Where an arm's cables leave a drone's electronics box, they come out of the side wall through a sealed 30 mm hole and must turn into a rubber boot that runs almost along that wall. Taking the point on the wall beneath the boot's end as zero, the boot's centre is 20 mm off the wall and its axis makes 17 degrees with it; its lip snaps into a 22 mm hole in a wall 2.5 mm thick, and the cable hole's centre is 22 mm further along. The bundle holds wires up to 5.4 mm thick that shouldn't be bent sharply, sun and pesticide reach the outside, screws can come from inside the box, and 160,000 are needed a year.

The seal is in the box's wall, so this piece only has to guide and shield the cables. A thin open-backed hood does that, injection moulded in ASA, which stands sunlight without paint. It stands water and dilute chemicals too, but the solvents in some pesticides can crack it where it is strained, as round its screws. Moulded hoods, screwed down as in use, must therefore be tried in the mixes to be sprayed before the material is settled.

It is about 44 mm wide, 70 mm long and up to 38 mm high over its outer faces, which gives the bundle room for an open bend over the 30 mm hole. Walls are 2.5 mm, as the boot's lip wants. The end toward the boot leans by 17 degrees so that the boot meets it squarely. Its 22 mm hole is drilled afterwards, because it lies across the mould's opening direction and would need a slide.

The other faces lean inward and have 6 mm rounded edges, so the hood leaves the mould easily. Two posts inside, 20 mm apart and beyond the cable hole, take thread-forming screws from within the box, so no screw head shows outside.

The part in build123d (millimetres):

```python
"""Cable duct."""

import math
from collections import namedtuple
from build123d import *

Bore = namedtuple("Bore", "at along d depth kind", defaults=[""])  # a machined hole; kind is "tap", "ream" or plain
DOWN = (0, 0, -1)
BOTH = (1, -1)
PILOT = {2.9: 2.3, 3.5: 2.8}  # for thread-forming screws
DRAFT = 1
WALL = 2.5
BOOT_HOLE = 22
SIDE_ANGLE = 17
SIDE_GAP = 20
DUCT_FACETS = [((0, 0, 39), (0, 0.15, 1)), ((22, 0, 0), (1, 0.04, 0.06)), ((0, 58, 16), (0, 0.7, 0.7)), ((0, 64, 0), (0, 1, 0.1)), ((0, 0, -30), DOWN)]
DUCT_SCREWS = [(-10, 46), (10, 46)]


def sin(degrees):
    return math.sin(math.radians(degrees))


def cos(degrees):
    return math.cos(math.radians(degrees))


def tan(degrees):
    return math.tan(math.radians(degrees))


def point(frame, *xyz):
    return (frame * Pos(*xyz)).position


def way(frame, direction):
    return point(frame, *direction) - frame.position


def facing(origin, normal, x_dir=None):
    """A frame at origin with its z along normal, and its x as near x_dir as can be."""
    normal = Vector(normal).normalized()
    if x_dir is not None:
        x_dir = Vector(x_dir) - normal * normal.dot(Vector(x_dir))
    return Plane(origin, x_dir=x_dir, z_dir=normal).location


CUT = Mode.SUBTRACT
HERE = Location()


def front_view(y=0):
    """Sketch plane (x, z) at y; a positive height runs toward -y."""
    return Plane.XZ.offset(-y).location


def outline(corners, radius=0):
    """A sketch through corners (x, y) or (x, y, radius)."""
    if sum(a[0] * b[1] - a[1] * b[0] for a, b in zip(corners, [*corners[1:], corners[0]])) < 0:
        corners = corners[::-1]
    with BuildSketch() as sketch:
        Polygon(*[c[:2] for c in corners], align=None)
        for x, y, *own in corners:
            if r := (own[0] if own else radius):
                fillet(sketch.vertices().sort_by_distance((x, y, 0))[0], r)
    return sketch.face()


def revolved(profile, frame=HERE):
    """A profile of (radius, z) turned about the frame's z."""
    with BuildPart() as solid:
        revolve(front_view() * outline(profile), Axis.Z)
    return frame * solid.solid()


def turned(profile, frame=HERE, mode=Mode.ADD):
    add(revolved(profile, frame), mode=mode)


def post(frame, d, z0, z1, draft=0, mode=Mode.ADD):
    """A round of diameter d at z0 that narrows toward z1."""
    turned([(0, z0), (d / 2, z0), (d / 2 - abs(z1 - z0) * tan(draft), z1), (0, z1)], frame, mode)


def cored(frame, d, z0, z1, draft=DRAFT):
    """A moulded hole of diameter d at z0 that widens toward z1."""
    post(frame, d, z0, z1, -draft, CUT)


def bore_at(frame, d, depth, kind=""):
    """A hole that runs down a frame's z."""
    return Bore(tuple(frame.position), tuple(way(frame, DOWN)), d, depth, kind)


def drill(holes):
    tools = [Solid.make_cylinder(h.d / 2, h.depth, Plane(h.at, z_dir=h.along)) for h in holes]
    add(tools, mode=CUT)


def facetted(facets, radius, wall=0):
    """A body with rounded edges, bounded by the facets and their mirror images; with a wall, the room inside it."""
    body = Solid.make_box(3000, 3000, 3000, Plane((-1500, -1500, -1500)))
    for (x, y, z), (nx, ny, nz) in facets:
        for hand in BOTH if nx else (1,):
            body = body.split(Plane((hand * x, y, z), z_dir=(hand * nx, ny, nz)).offset(-radius), keep=Keep.BOTTOM)
    return body.offset_3d([], radius - wall, kind=Kind.ARC)


DUCT_MOUTH = ((0, 0, SIDE_GAP), (0, -cos(SIDE_ANGLE), sin(SIDE_ANGLE)))
DUCT_HOLES = [bore_at(facing(*DUCT_MOUTH), BOOT_HOLE, WALL + 0.5)]
machined = True

facets = [DUCT_MOUTH, *DUCT_FACETS]
with BuildPart() as duct:
    add(facetted(facets, 6))
    add(facetted(facets, 6, WALL).cut(*[revolved([(0, -1), (3.2, -1), (3.6, 40), (0, 40)], Pos(at)) for at in DUCT_SCREWS]), mode=CUT)
    split(bisect_by=Plane.XY)
    with Locations(DUCT_SCREWS):
        cored(HERE, PILOT[2.9] - 0.3, 23.5, 0, 0.55)
    if machined:
        drill(DUCT_HOLES)

result = duct.part
```
